A removable panel has to close the front of a moulding machine's clamp housing, where cylinders and a heavy plate move, and carry the operator's foot shelf. The wall behind it has an opening 490 mm wide from 170 to 800 mm above the floor, and M6 threads 268 mm to each side of the centre line at heights of 142, 434 and 726 mm; the desk's apron above starts at 812 mm and covers none of the opening. A cable grommet 28 mm across stands 2 mm out of the wall, 215 mm to the right of the centre line and 815 mm above the floor. The shelf, 566 mm wide, has a steel leg that lies against the panel from 328 to 368 mm high, and takes a resting foot of 200 N up to 125 mm out; 300 panels a year are wanted.

The wall backs this panel on all four sides, so it can be a plain flat sheet. Folded edges would add work and hold it off the wall.

- **566 x 684 mm.** It overlaps the wall by 38 mm at each side, 44 mm at the bottom and 10 mm at the top, and is as wide as the shelf. A panel 616 mm high would end 742 mm above the floor and leave the top 58 mm of the opening bare, and an arm could reach the moving plate through it. This one ends at 810 mm, 2 mm under the apron.
- **Round notch in the top edge.** It follows a circle of 34 mm round the grommet's centre, and so clears the grommet by 3 mm. It cuts 12 mm deep, but the opening's corner is cut off at 45 degrees there, so the panel still overlaps the wall by 4 mm between the two.
- **2 mm thick.** The foot's moment is 200 N x 125 mm. If the sheet on one side of the shelf took all of it, that gives 25,000 N mm / (566 x 2²/6) mm³, about 66 N/mm².
- **Six 6.6 mm holes.** The middle pair sits 66 mm above the shelf and holds the sheet to the wall close to where the foot tries to pull it off.

DC01 sheet is smooth for powder coating and welds well to the shelf. The laser cuts outline and holes together, and the edges are broken by hand because people handle the panel during service.

The part in OpenSCAD (millimetres):

```openscad
// Front panel. Its bottom edge lies at z = 0, which is PANEL_Z above the floor; FRONT_SCREWS and WALL_GROMMET_AT give heights above the floor.

$fn = 96;

SIDES = [-1, 1];
DEBURR = 0.3;  // the edges of plates, panels and castings that are too large to tumble are broken by this much
CLEAR_M6 = 6.6;  // ISO 273
eps = 0.01;

SHEET = 2;
PANEL_Z = 126;
FRONT_PANEL = [566, 684];
FRONT_SCREWS = [for (s = SIDES, z = [142, 434, 726]) [s * 268, z]];
WALL_GROMMET_AT = [215, 815];
GROMMET_ROOM = 34;  // the notch in the top edge passes the grommet, which is 28 across

// A sheet standing on z = 0 with its back at y = 0; edge breaks the outline of both its faces.
module sheet(size, t, edge) {
    hull() {
        translate([-size[0] / 2, -t + edge, 0])
            cube([size[0], t - 2 * edge, size[1]]);
        translate([-size[0] / 2 + edge, -t, edge])
            cube([size[0] - 2 * edge, t, size[1] - 2 * edge]);
    }
}

// Holes through the sheet at these places (x, z).
module drill(places, d, depth) {
    for (p = places)
        translate([p[0], eps, p[1]])
            rotate([90, 0, 0])
                cylinder(d = d, h = depth + 2 * eps);
}

difference() {
    sheet(FRONT_PANEL, SHEET, DEBURR);
    translate([0, 0, -PANEL_Z]) {
        drill(FRONT_SCREWS, CLEAR_M6, SHEET);
        drill([WALL_GROMMET_AT], GROMMET_ROOM, SHEET);
    }
}
```
